Please design the sheet for a motor's stator stack, 9.8 mm high and made of 28 equal sheets: 28,000 a year.

The stack is glued on a hub Ø55.92, which has a round-bottomed keyway: a 3.2 mm circle centred at radius 28.3. Outside it turns a rotor with 42 magnets on an inner diameter of 82; we want an air gap of 0.5.

There are 36 coils, one to a tooth. Each has 25 turns of 0.5 mm wire in two layers, 13 turns at a pitch of 0.55 and 12 over them, laid on a 0.15 mm insulating coat. The wire is wound in through the slot mouths.

Each pole carries 0.039 mWb, and the field alternates at up to 198 Hz. Peak torque on the whole stack is 2.4 N m.

At 198 Hz, solid iron would heat up with eddy currents. Twenty-eight sheets in 9.8 mm means 0.35 mm, so I take M270-35A. With 28,000 a year, a progressive die pays: it pierces the keyed bore first, then the 36 slots, then blanks the outline.

The outside is 81, which gives the 0.5 gap. Teeth are 2.8 wide: if one carries a whole pole's flux, 0.039 mWb over 2.8 x 9.8 mm is 1.4 T. The yoke is 3 wide, between 56 and 62.

Thirteen turns need 7.15 along the tooth, and the slot offers about 8.3 before its coat. Two layers on each side leave roughly 0.4 between neighbouring coils at the root. The mouth is 1.8 wide, so the wire still passes once the coat is on. Inner slot corners have a radius of 0.3.

A half-round key, 3 across, fits the keyway with 0.1 all round and lines up every sheet.

The model, in CadQuery:

```python
"""Stator lamination."""

import math
import cadquery as cq

TEETH, TOOTH_ANGLE = 36, -60
STATOR_D, STATOR_BORE_D, YOKE_D = 81, 56, 62
TOOTH_W, TIP_X, SLOT_MOUTH, SLOT_R = 2.8, 39.3, 1.8, 0.3
SHEET_T = 0.35
KEY_D = 3
KEY_R = 28.3
KEY_ANGLE = 90


def polar(r, angle):
    return r * math.cos(math.radians(angle)), r * math.sin(math.radians(angle))


def slot_corners(inset=0):
    """Corners of the slot that follows the tooth along +X; inset is the thickness of a coat on its walls."""
    half_pitch, flank, mouth = 180 / TEETH, TOOTH_W / 2 + inset, SLOT_MOUTH / 2 - inset
    root, tip = math.sqrt((YOKE_D / 2 + inset) ** 2 - flank ** 2), TIP_X - inset
    c, s = polar(1, half_pitch)
    side = [(x * c + flank * s, flank * c - x * s) for x in (root, tip)]  # seen along the slot's middle line
    side += [((tip - mouth * s) / c, -mouth), (STATOR_D / 2 + 0.4, -mouth)]
    return [(u * c - v * s, u * s + v * c) for u, v in side + [(u, -v) for u, v in reversed(side)]]


def core_slot():
    # the two outermost corners lie outside the sheet
    return cq.Workplane("XY").polyline(slot_corners()).close().extrude(SHEET_T).edges("|Z").fillet(SLOT_R)


def core_bore():
    """The sheet's bore with its key."""
    key = cq.Workplane("XY").center(*polar(KEY_R, KEY_ANGLE)).circle(KEY_D / 2).extrude(SHEET_T)
    return cq.Workplane("XY").circle(STATOR_BORE_D / 2).extrude(SHEET_T).cut(key)


def core_sheet():
    """The stator's sheet: a yoke with 36 T-shaped teeth."""
    slot = core_slot().val()
    slots = (
        cq.Workplane("XY")
        .polarArray(0, TOOTH_ANGLE, 360, TEETH)
        .eachpoint(lambda loc: slot.moved(loc))
    )
    return cq.Workplane("XY").circle(STATOR_D / 2).extrude(SHEET_T).cut(core_bore()).cut(slots)


result = core_sheet()
```
